In a vibratory bowl feeder, M3 x 8 pan-head screws (head 5.6) must leave the plastic bowl in one file, hanging by their heads, and push four more along fixed rails. Take x along the file from the point nearest the bowl's axis, 93 away, y outward, and z up from the face the heads ride on: the part lies in a bowl pocket 13 deep that begins at x 4 and y -7, on two 3 mm dowels standing up 5 at (9, 13) and (44, 5.5), under an air-jet block whose M3 screws pass through at (14.5, 10) and (31, 10), and it reaches into a channel of the rails, 10 wide and 14 deep from x 57 to 99, whose top is 0.4 lower. It shakes with the bowl at 100 Hz, twisting up to 0.2° each way, and passes some 24,000 dry screws a day; 200 are needed a year.

A pan-head screw sorts itself if its shank can drop into a slot. Mine is 3.4 wide, so a 3 mm shank falls in and the head keeps 1.1 of support on each side; at 10 deep it clears the 8 mm shank.

A still queue would have to be pushed from behind, so the slot goes on shaking up to the fixed rails. From x 14 to 98 it is 84 long and holds 84 / 5.6 = 15 screws, which drive the four beyond. The last 42 is a tongue 7.4 wide, with 2 mm walls and a 3 mm floor. It has 1.3 free on each side and 1 at its tip, where the twist moves it 98 x 0.0035 = 0.34 across and 93 x 0.0035 = 0.33 along.

Toward the bowl, a 3.2 bevel leaves only 2.1 of land beside the slot, so screws that lie slide back.

Dry steel heads would wear soft edges. I mill it from O1, harden it to 56 HRC and grind the top; the slot's floor has 0.5 corner radii against quench cracks.

The model, in FreeCAD:

```python
"""Outlet track. The shanks drop into its slot, and the screws go on hanging by their heads; the others slide off its bevel."""

import math

import FreeCAD as App
import Part
from FreeCAD import Vector


def about(width, middle=0):
    return middle - width / 2, middle + width / 2


def rectangle(xs, ys, radius):
    return [(x, y, radius) for x, y in ((xs[0], ys[0]), (xs[1], ys[0]), (xs[1], ys[1]), (xs[0], ys[1]))]


CLEAR = {3: 3.4, 4: 4.5, 5: 5.5, 6: 6.6, 8: 9, 10: 11, 12: 13.5}
SHANK_SLOT = 3.4
SLOT_DEPTH = 10
QUENCH_R = 0.5  # inside corners of hardened pieces
INSERT_X, INSERT_Y, INSERT_T, INSERT_BEVEL, SLOT_X = (4, 56), (-7, 17), 13, 3.2, 14
TONGUE_R = 1.2
TONGUE_X, TONGUE_W, CUTTER_R = 98, 7.4, 2.1  # the vibrating slot runs on between the fixed rails: fifteen screws in it push four
TRACK_PINS = [Vector(x, y, -INSERT_T) for x, y in ((9, 13), (44, 5.5))]
TRACK_PIN_L = 10
JET_X = (10, 41)
JET_SCREWS = [Vector(x, 10, 6) for x in (14.5, 31)]
FEED_W = 9


def outline(points, z):
    """A closed face through (x, y) or (x, y, corner radius)."""
    corners = [Vector(point[0], point[1], z) for point in points]
    bends = []
    for i, point in enumerate(points):
        corner = corners[i]
        if len(point) == 2:
            bends.append((corner, None, corner))
            continue
        radius = point[2]
        back = (corners[i - 1] - corner).normalize()
        ahead = (corners[(i + 1) % len(corners)] - corner).normalize()
        inward = (back + ahead).normalize()
        half = back.getAngle(ahead) / 2
        reach = radius / math.tan(half)
        middle = corner + inward * (radius / math.sin(half) - radius)
        bends.append((corner + back * reach, middle, corner + ahead * reach))

    edges = []
    for i, (start, middle, end) in enumerate(bends):
        edges.append(Part.LineSegment(bends[i - 1][2], start).toShape())
        if middle is not None:
            edges.append(Part.Arc(start, middle, end).toShape())
    return Part.Face(Part.Wire(edges))


def channel(points, zs):
    """A cut from the first height to its floor at the second, with the floor's edges rounded for the quench."""
    cut = outline(points, zs[0]).extrude(Vector(0, 0, zs[1] - zs[0]))
    low, high = about(0.1, zs[1])
    return cut.makeFillet(QUENCH_R, [e for e in cut.Edges if low < e.CenterOfMass.z < high])


def drill(seats, d, depth):
    return [Part.makeCylinder(d / 2, depth, seat - Vector(0, 0, depth)) for seat in seats]


def boss(seats, d, height):
    return [Part.makeCylinder(d / 2, height, seat) for seat in seats]


(x0, x1), (y0, y1), (near, far) = INSERT_X, INSERT_Y, about(TONGUE_W)
tongue = [(x1, near, CUTTER_R), (TONGUE_X, near, TONGUE_R), (TONGUE_X, far, TONGUE_R), (x1, far, CUTTER_R)]
track = outline([(x0, y0, 3.5), (x1, y0), *tongue, (x1, FEED_W), (JET_X[1], y1), (x0, y1)], -INSERT_T).extrude(Vector(0, 0, INSERT_T))
track = track.cut(channel(rectangle((SLOT_X, TONGUE_X + 5), about(SHANK_SLOT), 1.6), (0, -SLOT_DEPTH)))
bevel = Part.makePolygon([Vector(0, y0, 0), Vector(0, y0, -INSERT_BEVEL), Vector(0, y0 + INSERT_BEVEL, 0), Vector(0, y0, 0)])
track = track.cut(Part.Face(bevel).extrude(Vector(TONGUE_X, 0, 0)))
track = track.cut(drill(JET_SCREWS, CLEAR[3], 25))
track = track.cut(boss(TRACK_PINS, 3, TRACK_PIN_L / 2 + 1))

result = track.removeSplitter()
Part.show(result)
```
